A moving slide needs a lug that strikes a fixed buffer at the end of its stroke and trips proximity switches on the way. The slide's face has a 6 mm dowel hole with an M6 thread 12 mm to either side along the stroke; the threads are at least 10 mm deep. The buffer is 25 mm across, its axis 21 mm from that face and, in one of the lug's uses, 4 mm to one side of the lug's centre plane. A hit gives up to 3 kN. The 12 mm inductive switches look sideways at the lug, with their faces 17 mm from its centre plane. Their range is 4 mm, and their axes run 21 or 39 mm from the slide's face, depending on where the lug is used. The lug passes through a gap 36 mm wide and 67 deep. Yearly need: 120, for use in coolant mist.

The switches settle two sizes. A 30 mm wide lug passes them at 2 mm, half their range, and keeps 3 mm to each side of the gap. A height of 44 mm covers all but 1 mm of a switch set at 39, and suits the one at 21 as well. Aluminium would cut an inductive switch's range to less than half, so I saw the lug from bright S235 flat.

Along the stroke it is 44 mm long, which leaves 4.5 mm of wall beyond the screws' counterbores. These are 24 deep, so M6 x 30 screws enter the slide by 10 mm.

A dowel pressed into the lug takes the 3 kN in shear, at 106 MPa. The buffer hits 21 mm from the face, which makes 63 N m of tipping; the further screw sees about 1.7 kN, or 85 MPa. Where the buffer sits 4 mm off centre, it overhangs the lug's side by 1.5 mm and twists the lug by 12 N m; the two screws, tightened to 9 kN each, hold about 32 N m by friction at 0.15. The end faces are plain, so either end can strike.

CAD program (CadQuery, mm):

```python
"""Stop lug."""

import cadquery as cq

CLEARANCE = {3: 3.4, 4: 4.5, 5: 5.5, 6: 6.6, 8: 9, 10: 11, 12: 13.5, 16: 17.5, 20: 24}
COUNTERBORE = {4: 8, 5: 10, 6: 11, 8: 15}
DOWEL_IN = 10
DOWEL_PRESS = 5.97
STOP_W = 30
LUG_L = 44
LUG_H = 44
STOP_SCREW_Y = 12

lug = (
    cq.Workplane("XY")
    .box(STOP_W, LUG_L, LUG_H, centered=(True, True, False))
    .faces(">Z")
    .workplane(origin=(0, 0, LUG_H))
    .pushPoints([(0, -STOP_SCREW_Y), (0, STOP_SCREW_Y)])
    .cboreHole(CLEARANCE[6], COUNTERBORE[6], 24)
    .faces("<Z")
    .workplane(origin=(0, 0, 0))
    .hole(DOWEL_PRESS, DOWEL_IN + 2)
)

result = lug
```
